Please draw the piece that keeps a drive pinion on its gearbox shaft. The pinion is keyed to a Ø40 shaft and butts against a shoulder at its far end. At the near end it has a recess, Ø54 and 6 mm deep. The shaft stops 0.5 mm below the recess's floor and has an M12 thread, 28 mm deep, in its end.

A steel wall stands 17.3 mm beyond the pinion's end face and moves past it at 660 mm/s, so nothing, screw head included, may touch it. The teeth are straight and push hardly at all along the shaft. The pinion must still stay hard against its shoulder through millions of reversals. There is oil mist, and no water. One per robot, 200 a year.

The clamping force has to go into the pinion, not the shaft. Because the shaft ends 0.5 mm below the recess's floor, a flat disc wider than Ø40 bears on the pinion alone.

That holds only while the disc stays flat. The screw's head presses on it at about Ø15.4 and the pinion's bore holds it up at Ø40, an arm of 12.3 mm. Across its middle the disc is 37.3 mm of steel, 6 mm thick; at a yield point of about 305 N/mm² it bears 102 N m, and gives way at π x 102 / 0.0123, or about 26 kN. An M12 screw of class 12.9 at its full torque pulls over 60 kN and would dish the disc onto the shaft's end. So tighten it to 30 N m, not to the table's torque for its class. That gives about 12.5 kN, ample where the teeth push hardly at all along the shaft. Medium threadlocker on clean, oil-free threads keeps the screw from working loose under the reversals.

At Ø50.8 it covers a ring 5.4 mm wide round the bore and drops into the Ø54 recess with 1.6 mm to spare all round. That is a stock size of bright bar, so only the faces, the bore and the 0.3 mm edges are turned, in free-cutting steel.

It is 6 mm thick, which fills the recess flush. An M12 cap head then stands 12 mm proud and clears the wall by 5.3 mm. The same washer on the pinion's end face would put the head into the wall.

The 13.5 mm hole is plain clearance for M12, since the washer has nothing to centre.

The model, in build123d:

```python
"""End washer."""

from build123d import *

EDGE = 0.3
CLEAR = {3: 3.4, 4: 4.5, 5: 5.5, 6: 6.6, 8: 9, 10: 11, 12: 13.5, 16: 17.5, 20: 22}
ON_BASE = (Align.CENTER, Align.CENTER, Align.MIN)
GEARBOX_SCREW = 12
END_WASHER, END_WASHER_THICK = 50.8, 6


def disc(d, z0, z1, x=0, y=0, mode=Mode.ADD):
    with Locations((x, y, z0)):
        Cylinder(d / 2, z1 - z0, align=ON_BASE, mode=mode)


with BuildPart() as washer:
    disc(END_WASHER, 0, END_WASHER_THICK)
    chamfer(washer.edges().filter_by(GeomType.CIRCLE), EDGE)
    disc(CLEAR[GEARBOX_SCREW], 0, END_WASHER_THICK, mode=Mode.SUBTRACT)

result = washer.part
```
